Design the outer seal for a turning gap in a robot arm that works in dust and splashes (IP54).

The gap is 5 mm wide, between a flange rim and a housing, both 116 mm across. In it lies a plastic ring, 113.6 mm across and 4.7 mm high, as a bed for your seal. The seal should stay with the rim and close against the housing's face, which turns past it at up to 30 rpm. Its drag must be small, since the controller feels contact with people through the motor's current. It may stand 0.3 mm proud. It waits round the 116 mm housing while the links are joined, is then slipped into the gap, and is pushed back by hand for service. A little grease is allowed. 9,000 a year are needed.

An endless band has no joint to leak, and NBR stands grease. Moulded with a 113 mm bore, it is stretched by only 0.5% on its bed, enough to hold it, and by 2.7% on its way over the housing.

A band as wide as the gap would rub with its whole 1.5 mm edge. So the band is 4.4 mm wide and stays 0.6 mm clear of the housing. Only a lip crosses the rest: 0.6 mm thick at its root, thinner toward the tip, and leaning outward. Free, it reaches 5.2 mm, so the housing bends it by 0.2 mm. That thin, greased edge seals with little drag; the value is to be tested.

The band is 1.5 mm thick, which on the 113.6 mm bed gives the 0.3 mm that it may stand proud.

The model, in build123d:

```python
"""Large flat ring."""

import math
from build123d import *

SHOULDER_OFFSET = 135.85
WRIST_STEP = 94.65
SEAT_PLAY = 0.012
BUSH_FLANGE = 0.8
RELIEF_W = 1.1
CAST_FILLET = 1
FLAT_RING_T = 1.5
FLAT_RING_PROUD = 0.3
RING_STRETCH, RING_SQUEEZE, RING_LIP, RING_GAP, RING_LEAN = 0.3, 0.2, 0.6, 0.6, 0.75  # the flat ring's lip
SEAL_STEP = 1
PIN_D = 9
PIN_SUNK = 2
STAR_LIFT, STAR_T, SHIM_T = 7.7, 1.52, 0.5
PRELOAD_FITTED = 1
MAGNET_H = 5
OPTICAL_H, OPTICAL_GAP = 1, 0.75  # the motor encoder's chip, and its gap to the disc
POST_H = 12
PLATE_T = 3
PLATE_BOSS_H = 3
BOARD_T = 1.6
POST_PILOT = 1.2
BRIDGE_T = 3


class Large:
    """Base, shoulder and elbow: gear size 25."""
    name = "Large"
    r, port, rim, gap, wall = 58, 67, 3.5, 5, 3
    out = SHOULDER_OFFSET - port
    seam, slope, crown, crown_slope, lid_edge = 35.5, 23, 61, 10, 11
    lid_r, standoffs = 50, {45: 30, 315: 30, 135: 18, 225: 18}  # angle: length
    bolt, bolt_l, bolt_r, bolt_steps, thread_l = 4, 12, 51.5, 12, 9
    hex_af, hex_h, washer_d, washer_t, align_l = 7, 2.8, 8, 0.8, 16
    keyhole, twist, spigot_r, spigot_bore, rib_w, port_floor = 8.6, 11, 46.5, 43.5, 8, 26
    gear_r, seat_z, shoulder_t, ring_h, brim_t = 55, -22, 6.5, 18, 3
    spline_r, spline_z, spline_h, cup_r, race_r = 42.5, -55, 13, 30.7, 42
    gear_bolt_r, gear_bolts, gear_bolt_l, out_bolt_r, out_bolts, out_bolt_l, out_grip = 51, 12, 25, 38.5, 16, 16, 8
    hub_r, seal_w, input_seal_r, cover_r, cover_t = 45, 7, 21, 46.5, 1.5
    cam_r, cam_lift, cam_w = 24, 0.3, 9
    stator_r, rotor_r, rotor_seat, stack_z, stack_h, turns_h, front_turns_h = 42.5, 24.5, 15, -15, 20, 6, 4.5
    can_r, room_r, back_z, back_t = 45.5, 53.2, 16, 4
    bearing, journal, inner_ring, bearing_r, bearing_w, lip_t = "6805", 12.5, 14.4, 18.5, 7, 1.5
    shaft_r, shaft_bore, axle_r, axle_bore = 14, 9.5, 9, 7
    clip_t, groove_r, groove_w, shim_r = 1.2, 11.95, 1.3, 17.5  # DIN 471 and DIN 988
    star_newtons, preload_newtons = 400, 50  # with MoS2 paste, friction 0.16, the brake slips at 190 Nm on the output
    wave_turns, wave_strip, wave_free, wave_fitted, preload_waves, preload_strip = 5, 0.4, 5, 3, 4, 0.38
    pin_at, leads_at, way_at, stage_angle = (26, 120), (38, 255), (47, 0), 290  # radius and angle
    post_r, post_angles, post_d, post_pilot, post_screw, post_screw_l = 41, (90, 210, 330), 8.6, 7, 3, 16
    dowel_r, dowel_angles, bundle_r = 46, (165, 345), 2.2
    plate_r, board_r, disc_r, magnet_r, land = 53.3, 51, 16, 14, (22, 36, 22)  # land: from, to, width
    slot, leads_w, way_w, star_root, motor_socket_r = (13, 6.5), 9, 13, 17.5, 42.5
    sockets = {"axle power": (22, -10, 90), "port power": (29, 19, 0), "axle bus": (21, 6, 90), "port bus": (41, 13, 0), "brake": (-28, 13, 60), "wrist power": (13, 18, 0)}  # x, y, angle
    arch, motor_leads, brake_leads = 56, ("AWG16", 11.1, 2.6, 58, (33, 48)), 20  # leads: size, amps, pitch, length, radius and level of their bow
    gear_size, rated, peak, motor = 25, 100, 150, "48 V 450 W, 0.127 Nm/A"
    grams = {"stator": 620, "rotor": 175, "flexspline": 150, "wave generator": 130, "circular spline": 240, "crossed roller outer ring": 420, "crossed roller inner ring": 320}


class Small:
    """The three wrists: gear size 14."""
    name = "Small"
    r, port, rim, gap, wall = 37.5, 45.5, 3, 4, 2.5
    out = WRIST_STEP - port
    seam, slope, crown, crown_slope, lid_edge = 24.5, 22, 55, 0, 7
    lid_r, standoffs = 29.5, {60: 25, 180: 25, 300: 25}
    bolt, bolt_l, bolt_r, bolt_steps, thread_l = 3, 10, 32, 10, 7.5
    hex_af, hex_h, washer_d, washer_t, align_l = 5.5, 2, 6, 0.5, 12
    keyhole, twist, spigot_r, spigot_bore, rib_w, port_floor = 6.8, 14, 28, 25.5, 6.5, 17
    gear_r, seat_z, shoulder_t, ring_h, brim_t = 35, -15.5, 5.5, 14.5, 2.5
    spline_r, spline_z, spline_h, cup_r, race_r = 25, -39, 8, 17, 25
    gear_bolt_r, gear_bolts, gear_bolt_l, out_bolt_r, out_bolts, out_bolt_l, out_grip = 32, 8, 20, 22, 8, 12, 6.5
    hub_r, seal_w, input_seal_r, cover_r, cover_t = 27.5, 5, 14, 29, 1.2
    cam_r, cam_lift, cam_w = 13.5, 0.17, 6
    stator_r, rotor_r, rotor_seat, stack_z, stack_h, turns_h, front_turns_h = 25, 14.5, 10, -11, 12, 4, 2.5
    can_r, room_r, back_z, back_t = 27.8, 33, 9.5, 3.5
    bearing, journal, inner_ring, bearing_r, bearing_w, lip_t = "6803", 8.5, 9.95, 13, 5, 1.5
    shaft_r, shaft_bore, axle_r, axle_bore = 9.5, 6.75, 6.3, 5
    clip_t, groove_r, groove_w, shim_r = 1, 8.1, 1.1, 12  # DIN 471 and DIN 988
    star_newtons, preload_newtons = 80, 30  # with MoS2 paste, friction 0.16, the brake slips at 26 Nm on the output
    wave_turns, wave_strip, wave_free, wave_fitted, preload_waves, preload_strip = 2, 0.25, 3.4, 2, 3, 0.3
    pin_at, leads_at, way_at, stage_angle = (20.5, 140), (21, 280), (28.5, 0), 238
    post_r, post_angles, post_d, post_pilot, post_screw, post_screw_l = 23.5, (80, 200, 320), 7.1, 5.5, 2.5, 12
    dowel_r, dowel_angles, bundle_r = 29, (164, 322), 1.7
    plate_r, board_r, disc_r, magnet_r, land = 33, 33, 12, 9.5, (16, 24.5, 13)
    slot, leads_w, way_w, star_root, motor_socket_r = (9.5, 5), 7, 9, 13.5, 28.2
    sockets = {"axle power": (8, 15, 150), "port power": (23.5, 13, 120), "axle bus": (17, 4.5, 90), "port bus": (26, -12, 0), "brake": (-6.5, 25.5, 15)}
    arch, motor_leads, brake_leads = 49, ("AWG22", 2, 1.6, 60, (23, 49)), 18
    gear_size, rated, peak, motor = 14, 11, 28, "48 V 90 W, 0.09 Nm/A"
    grams = {"stator": 140, "rotor": 32, "flexspline": 42, "wave generator": 24, "circular spline": 56, "crossed roller outer ring": 160, "crossed roller inner ring": 95}


for s in (Large, Small):  # levels along a module's axis, from the output face to the magnet ring
    s.face_z = -s.out
    s.rim_z = s.face_z + s.rim
    s.mouth_z = s.rim_z + s.gap
    s.hub_z = s.spline_z + 3
    s.front_bearing_z = s.spline_z - 0.5 - s.bearing_w
    s.preload_z = s.front_bearing_z - PRELOAD_FITTED
    s.cam_z = s.spline_z + 1.5
    s.ring_z = s.seat_z - s.ring_h
    s.shoulder_z = s.seat_z + s.shoulder_t
    s.stack_top = s.stack_z + s.stack_h
    s.rear_bearing_z = s.back_z - s.lip_t - s.bearing_w
    s.star_z = s.back_z + STAR_LIFT
    s.collar_z, s.clip_z = s.star_z - s.wave_fitted, s.star_z + STAR_T + SHIM_T
    s.plate_z = s.back_z + POST_H
    s.deck_z = s.plate_z + PLATE_T
    s.board_z = s.deck_z + PLATE_BOSS_H
    s.disc_z, s.shaft_top = s.board_z - 5.5, s.board_z - OPTICAL_H - OPTICAL_GAP
    s.magnet_z = s.board_z + BOARD_T + BUSH_FLANGE + 0.3
    s.axle_top = s.magnet_z + MAGNET_H
    s.bridge_z = s.axle_top + 1 + BRIDGE_T
    s.pin_z, s.post_z = s.back_z - PIN_SUNK, s.plate_z + POST_PILOT
    s.seal_r, s.track_r = s.gear_r + SEAL_STEP, s.rotor_seat + 1
    s.disc_seat, s.magnet_seat, s.axle_seat = s.journal - 0.5, s.axle_r - 0.3, s.axle_r + 0.2
    s.bearing_seat = s.bearing_r + SEAT_PLAY
    s.reliefs = (s.front_bearing_z + s.bearing_w - RELIEF_W, s.rear_bearing_z)
    s.star_tip = s.pin_at[0] - PIN_D / 2 + 2
    s.rib_angles = [k * 360 / s.bolt_steps for k in range(s.bolt_steps)]
    s.bolt_angles = [a for a in s.rib_angles if a % 180]
    s.gear_angles = [(k + 0.5) * 360 / s.gear_bolts for k in range(s.gear_bolts)]
    s.out_angles = [(k + 0.5) * 360 / s.out_bolts for k in range(s.out_bolts)]


def chamfered(points):
    """An outline of (r, z) corners; a third number chamfers that corner."""
    out = []
    for k, p in enumerate(points):
        if len(p) == 2:
            out.append(p)
            continue
        for q in (points[k - 1], points[(k + 1) % len(points)]):
            f = p[2] / math.dist(p[:2], q[:2])
            out.append((p[0] + f * (q[0] - p[0]), p[1] + f * (q[1] - p[1])))
    return out


def half_section(points, rounds=(), radius=CAST_FILLET):
    """The sketch of a turned shape; the corners listed in rounds get the radius."""
    with BuildSketch(Plane.XZ) as sketch:
        with BuildLine():
            Polyline(*chamfered(points), close=True)
        make_face()
        if rounds:
            fillet([v for v in sketch.vertices() if any(math.dist((v.X, v.Y), p) < 1e-6 for p in rounds)], radius)
    return sketch.sketch


def slide_ring_r(s):
    return s.r + FLAT_RING_PROUD - FLAT_RING_T


s = Large

bore, band, tip = slide_ring_r(s) - RING_STRETCH, s.gap - RING_GAP, s.gap + RING_SQUEEZE
with BuildPart() as part:
    revolve(half_section([(bore, 0), (bore + FLAT_RING_T, 0), (bore + FLAT_RING_T, band), (bore + RING_LIP, band),
                          (bore + RING_LEAN + 0.25, tip - 0.15), (bore + RING_LEAN, tip), (bore, band)]), Axis.Z)

result = part.part
```
